This part closes the front of a small stepper motor, carries its front bearing and bolts to the customer's bracket. Heights run forward from the stator stack's front face.

- Stack: 42 mm square, with corner arcs ground to 49.99 mm diameter. The bearing must be centred on these arcs; the air gap is only 0.05 mm.
- Bearing: 16 mm outside, 5 mm wide, front face at 6.85. Only its outer ring, 13.4 mm inside, may be touched; the shield within it is sunk 0.3 mm. It must slide in.
- Bracket: face at 8, pilot 22 mm +0/-0.05 and 2 mm high, four M3 screws on a 31 mm square, reaching 4 mm in.
- Four M3 screws from behind, on the same centres, reach 3.5 mm in.
- Winding ends: an octagon 38.4 mm across flats, open 26.8 mm inside, up to 5.1 high.
- Shaft: 5 mm, turning.
- Rotor: 25 mm, turning, its end 0.15 mm inside the stack.
- Loads: 50 N radial at the bearing, 25 N forward, 0.42 N m.
- 300,000 a year, indoors, up to 80 °C.

At 300,000 a year I die-cast the cap in A380 and machine the faces that locate, seat or take screws. The cup has 1.4 mm walls at its mouth, with 1.5° of draft outside and 3° inside. Its octagonal pocket is 5.7 mm deep, which clears the winding ends by 0.6 mm in height.

The 0.05 mm air gap decides the rest. Four corner lips, 2 mm high, fit round the stack's arcs on a 50 mm register. That register and the 16.006 mm bearing seat are turned in one chucking, so they share an axis. Behind the seat a shoulder opens to 13 mm, so it bears on the outer ring and stays off the inner one. It reaches 0.2 mm over the shield, which is sunk 0.3 mm and so stays clear.

The pilot is 21.97 mm, inside its band. The four M3 threads run right through the 8 mm cap: 3.5 mm serves the screws from behind and 4.5 mm is left for the bracket's.

The part in build123d (millimetres):

```python
"""Front cap."""

from build123d import *

SIDE, CORNER, CORNER_R = 42, 4, 1
SHEET = 0.35  # of stator and rotor
FRONT_L = 8
STACK_L = 67 * SHEET
HOLE_SQUARE = 31
THREAD_D = 3
THREAD_MOUTH = 3.4
PILOT_D, PILOT_H, PILOT_CHAMFER = 22, 2, 0.4
PILOT_PLAY = 0.03
OUTER_DRAFT, INNER_DRAFT = 1.5, 3
EDGE = 0.3
RECESS_D, RECESS_DEPTH, RECESS_DRAFT, LAND_D, LAND_DEPTH = 32, 0.5, 15, 23.5, 0.2
SHAFT_HOLE = 8.5
REGISTER_D, LIP_H, LIP_GAP = 50, 2, 28.4
POCKET_R, POCKET_DEPTH, CAST_R = 19.6, 5.7, 0.8  # octagonal room for the coil ends
HUB_D, HUB_SUNK, SHOULDER_D = 20.5, 0.5, 13  # bearing hub
SEAT_D = 16.006  # middle of 16 H6, so that the bearing slides in
SPIGOT_H = 1.1
POLES = 8
CORE_L = 29 * SHEET
ROTOR_BACK = SPIGOT_H + 0.4  # the rotor's rear end lies so far inside the stack, clear of a spigot on the motor's rear cap
MAGNET_L = 1.5
SPACER_L = 2
POLE_PITCH = 360 / POLES
ROTOR_L = 2 * CORE_L + MAGNET_L
ROTOR_FRONT = STACK_L - ROTOR_L - ROTOR_BACK
BEARING_W = 5
FRONT_BEARING = SPACER_L - ROTOR_FRONT
FRONT_SEAT = FRONT_BEARING + BEARING_W


def screw_places(z=0):
    return Locations([Pos(0, 0, z) * place for place in GridLocations(HOLE_SQUARE, HOLE_SQUARE, 2, 2)])


def cap_outline():
    with BuildSketch() as outline:
        Rectangle(SIDE, SIDE)
        chamfer(outline.vertices(), CORNER)
        fillet(outline.vertices(), CORNER_R)
    return outline.sketch


def octagon(apothem):
    """An octagon with a flat across each pole."""
    with BuildSketch() as shape:
        RegularPolygon(apothem, POLES, major_radius=False, rotation=POLE_PITCH / 2)
    return shape.sketch


def cap_shell(length, depth, hub_d, hub_z):
    """The drafted cup, with a solid hub in the middle."""
    with BuildPart() as shell:
        extrude(cap_outline(), length, taper=OUTER_DRAFT)
        chamfer(shell.edges().group_by(Axis.Z)[-1], EDGE)
        with BuildPart(mode=Mode.SUBTRACT) as pocket:
            with BuildSketch() as mouth:
                add(octagon(POCKET_R))
                fillet(mouth.vertices(), 2 * CAST_R)
            extrude(amount=depth, taper=INNER_DRAFT)
            with BuildSketch(Plane.XY.offset(hub_z)):
                Circle(hub_d / 2)
            extrude(amount=depth, taper=-INNER_DRAFT, mode=Mode.SUBTRACT)
            fillet(pocket.faces().sort_by(Axis.Z)[-1].edges(), CAST_R)
    return shell.part


def bearing_seat(floor):
    """The seat of a 625 bearing, 16 H6, with its lead-in."""
    with BuildPart() as seat:
        with BuildSketch(Plane.XZ):
            r = SEAT_D / 2
            Polygon((0, HUB_SUNK), (r + EDGE, HUB_SUNK), (r, HUB_SUNK + EDGE), (r, floor), (0, floor), align=None)
        revolve(axis=Axis.Z)
    return seat.part


register = REGISTER_D

with BuildPart() as cap:
    add(cap_shell(FRONT_L, POCKET_DEPTH, HUB_D, HUB_SUNK))
    with BuildSketch():  # corner lips that centre the cap on the stack
        add(cap_outline())
        Rectangle(SIDE, LIP_GAP, mode=Mode.SUBTRACT)
        Rectangle(LIP_GAP, SIDE, mode=Mode.SUBTRACT)
    extrude(amount=-LIP_H, taper=OUTER_DRAFT)
    with BuildSketch():
        Circle(register / 2)
    extrude(amount=-LIP_H, mode=Mode.SUBTRACT)
    with BuildSketch(Plane.XY.offset(FRONT_L)):
        Circle(RECESS_D / 2)
    extrude(amount=-RECESS_DEPTH, taper=RECESS_DRAFT, mode=Mode.SUBTRACT)
    with BuildSketch(Plane.XY.offset(FRONT_L - RECESS_DEPTH)):
        Circle(LAND_D / 2)
    extrude(amount=RECESS_DEPTH - LAND_DEPTH)
    with BuildSketch(Plane.XY.offset(FRONT_L - LAND_DEPTH)):  # NEMA 17 pilot
        Circle((PILOT_D - PILOT_PLAY) / 2)
    extrude(amount=PILOT_H + LAND_DEPTH)
    chamfer(cap.edges().group_by(Axis.Z)[-1], PILOT_CHAMFER)
    add(bearing_seat(FRONT_SEAT), mode=Mode.SUBTRACT)
    with BuildPart(mode=Mode.SUBTRACT) as relief:  # the shoulder bears on the outer ring only
        with BuildSketch(Plane.XY.offset(FRONT_SEAT)):
            Circle(SHOULDER_D / 2)
        extrude(amount=FRONT_L - FRONT_SEAT, taper=2 * INNER_DRAFT)
        fillet(relief.edges().group_by(Axis.Z)[-1], CAST_R)
    Hole(SHAFT_HOLE / 2)
    with screw_places(FRONT_L):  # NEMA 17 mounting threads, M3 through
        CounterSinkHole(THREAD_D / 2, THREAD_MOUTH / 2, counter_sink_angle=90)

result = cap.part
```
